- One of two sprung locks that let only the proper key turn a safety switch's cam.
- Datum: cam axis and mid-plane; x right, y up, z towards the viewer. The lock sits behind the cam.
- Room: z = -6.45 to -2.2, roof at y = 10.9, or 10.3 left of x = -2.9. Rails beyond x = -7.9 and below y = -7.9 lie behind z = -5.2.
- Bearing: slot 3.15 mm wide, open upwards, z = -8.1 to -6.6, for a pivot at (-3.4, 8.7).
- A 3 mm shaft crosses at (0, 0).
- Cam: 9 mm radius, 4.4 mm wide, blocked anticlockwise at a rim notch near (5.5, 6.8). Both locks share the notch.
- Spring: 3.6 mm outside, 8.3 mm long, 0.35 N at rest, from (8.8, -0.4), falling 28° to the left.
- Keys move down at x = -7.6 to -5.6, or right at y = -7.6 to -5.6. Their prongs, z = -4.1 to -2.6, must free the cam by 2.1 mm past its axis. Plain strips stop 2.4 mm short of the axis and must not touch the lock.
- Wet, greased; 30,000 a year.

A prong must lift this lock, and a strip that stops at the cam must not reach it. It is moulded in acetal, which slides well on steel and hardly swells in water, and parted on its middle plane.

The body is a 4 mm plate that hangs from a 3 mm stub. Its dog reaches to 0.15 mm from the cam's mid-plane, which leaves the other half of the notch to the second lock. The dog's face is nearly square to the line from the pivot, so a forced cam pushes into the bearing and does not lift the dog.

Two lobes stand in the key paths. The lower one is met about 1.3 mm before the cam's axis and the upper one about 0.5 mm before it, so a strip that stops at 2.4 mm falls at least 1 mm short. Beyond x = -7.5 the upper lobe is thinned to 2.5 mm, which clears the rail by 0.4 mm.

An arc-shaped slot, 3.5 mm wide, runs round the shaft and ends the swing at rest and at about 19.6°. A 2.6 mm pip centres the spring.

The model, in build123d:

```python
"""Far lock."""

from build123d import *

PLAY = 0.15
SIDES = (-1, 1)
HEAD_L = 24
HEAD_W = 24.9
KEY_OFFSET = 6.6
THROAT = 2.5
RAIL_Y = 6.4
RAIL_W = 2.2
RAIL_OFFSET = KEY_OFFSET + THROAT / 2 + 0.05
SHAFT_D = 3
CHEEK_Y = 6.45
CHEEK_T = 1.8
LOCK_Y = 4.3
LOCK_T = 4
LOCK_SWING = 19
LOCK_PIVOT, PIVOT_D = Vector(-3.4, 8.7), 3
DOG = [(5.3, 5.7), (5.7, 7.8), (2.8, 8.7), (2.8, 7.8)]  # its face is square to the line from the pivot
TOP_LOBE = [(-4.9, 6.6), (-3.1, 4.2), (-5, 1), (-9.1, -2.2), (-4.6, -2.7)]
END_LOBE = [(-1.5, -5), (-0.7, -7.1), (1.9, -7.9)]
LOCK_SEAT = Location((1.5, -4.3), 28)  # of its spring
LOCK_SPRING = (0.25, 3.6, 7, 11, 8.3)


def span(x0, x1, width, radius=0, y=0, mode=Mode.ADD):
    """Sketches a rectangle from x0 to x1, centred on y."""
    with BuildSketch(mode=Mode.PRIVATE) as shape:
        with Locations(((x0 + x1) / 2, y)):
            RectangleRounded(x1 - x0, width, radius) if radius else Rectangle(x1 - x0, width)
    return add(shape.sketch, mode=mode)


def polar(radius, angle):
    return Vector(radius, 0).rotate(Axis.Z, angle)


def make_near_lock():
    """A pawl beside the cam, with a lobe in each of the two key paths. Both lobes lie behind the cam's teeth: a blade
    meets the locked cam first, and only prongs that straddle it reach them. z = 0 is the middle of the cam"""
    middle = Plane.XY.offset(LOCK_Y)
    seat = [(LOCK_SEAT * Pos(0, s * LOCK_SPRING[1] / 2)).position for s in SIDES]
    with BuildPart() as lock:
        with BuildSketch(middle) as outline:
            Polygon(*DOG[:3], LOCK_PIVOT + polar(PIVOT_D / 2, 75), LOCK_PIVOT + polar(PIVOT_D / 2, 180),
                    *TOP_LOBE, *END_LOBE, *seat, (SHAFT_D, -1), (SHAFT_D, SHAFT_D), align=None)
            fillet(outline.vertices().sort_by(Axis.X)[0], 0.4)
            fillet(outline.vertices().sort_by(Axis.Y)[:2], 0.6)
            with Locations(LOCK_PIVOT):
                Circle(PIVOT_D / 2)
            # the shaft stops it at both ends of a slot
            with BuildLine(mode=Mode.PRIVATE):
                swing = RadiusArc((0, 0), LOCK_PIVOT - LOCK_PIVOT.rotate(Axis.Z, -LOCK_SWING), LOCK_PIVOT.length)
            SlotArc(swing.edge().trim(0.08, 0.95), SHAFT_D + 0.5, mode=Mode.SUBTRACT)
            with Locations((0.3, 5.4)):
                Circle(1.4, mode=Mode.SUBTRACT)
        extrude(amount=LOCK_T / 2, both=True)
        with BuildSketch(Plane.XY.offset(RAIL_Y - RAIL_W / 2 - 0.5)):
            span(-HEAD_L, 0.4 - RAIL_OFFSET, HEAD_W)
        extrude(amount=LOCK_T, mode=Mode.SUBTRACT)
        with BuildSketch(middle):
            Polygon(*DOG, align=None)
        extrude(amount=PLAY - LOCK_Y)
        with BuildSketch(middle):
            with Locations(LOCK_PIVOT):
                Circle(PIVOT_D / 2)
        extrude(amount=CHEEK_Y + CHEEK_T - 0.3 - LOCK_Y)
        with Locations(middle * LOCK_SEAT):
            Cylinder(LOCK_SPRING[1] / 2 - 0.5, 2, rotation=(0, 90, 0))
    return lock.part


result = make_near_lock().mirror(Plane.XY)
```
